At each rear corner of an open-backed switchgear cell, 800 mm wide and deep, a post joins the frame's rails. Both corners should take the same part.
- It stands on the floor and is 1700 mm high. The cell's back may touch a wall, so nothing may pass 800 mm behind the front face.
- Rails from the front end on it 760 mm behind the front face. The widest covers 2 to 42 mm from the cell's side.
- Two cross rails, 25 mm square, lie on its front face at 690 and 1285 mm height and end 5 mm short of the cell's side. An angle joins the posts at the floor. All stay joined for good.
- M10 bolts go sideways into the next cell's post, 300 and 1500 mm up and 20 mm from the back.
- A short circuit pushes the top of each side of the frame back with 625 N.
- We build 300 cells a year, so 600 posts.

Rails arrive from the front and from the side, so the post needs flat faces both ways. Square tube, 40 × 40 × 2 mm in S235, gives them. It fills the 40 mm between the rails' ends and the cell's back, covers 38 mm of the widest rail, and gives each cross rail 35 mm to be welded on.

The short circuit is the load to check. Suppose the post takes the whole 625 N and the front post none. Held by welded rails at both ends, it bends with 625 N × 1.7 m / 2 = 531 N·m, or about 150 MPa. S235 bears that.

Two 11 mm holes go straight through from side to side for the M10 bolts. They lie in the middle of the walls, on the neutral line for this push, so they cost little strength. Because they go right through, the post fits either corner.

The tube is sawn to 1700 mm, drilled, and powder coated with the welded frame.

The model, in CadQuery:

```python
"""Rear post."""

import cadquery as cq

CLEAR = {4: 4.5, 5: 5.5, 6: 6.6, 8: 9, 10: 11, 12: 13.5}
FRAME_H = 1700
TUBE_WALL, TUBE_R = 2, 3
POST = 40
ROW_BOLT_Z = (300, 1500)  # M10 to the next cell


def box_tube(wide, high, length):
    """A length of rectangular tube, standing on z = 0."""
    outer = cq.Workplane("XY").rect(wide, high).extrude(length).edges("|Z").fillet(TUBE_R)
    bore = (
        cq.Workplane("XY")
        .rect(wide - 2 * TUBE_WALL, high - 2 * TUBE_WALL)
        .extrude(length)
        .edges("|Z")
        .fillet(TUBE_R - TUBE_WALL)
    )
    return outer.cut(bore)


bolt_holes = (
    cq.Workplane("YZ")
    .pushPoints([(0, z) for z in ROW_BOLT_Z])
    .circle(CLEAR[10] / 2)
    .extrude(POST, both=True)
)

result = box_tube(POST, POST, FRAME_H).cut(bolt_holes)
```
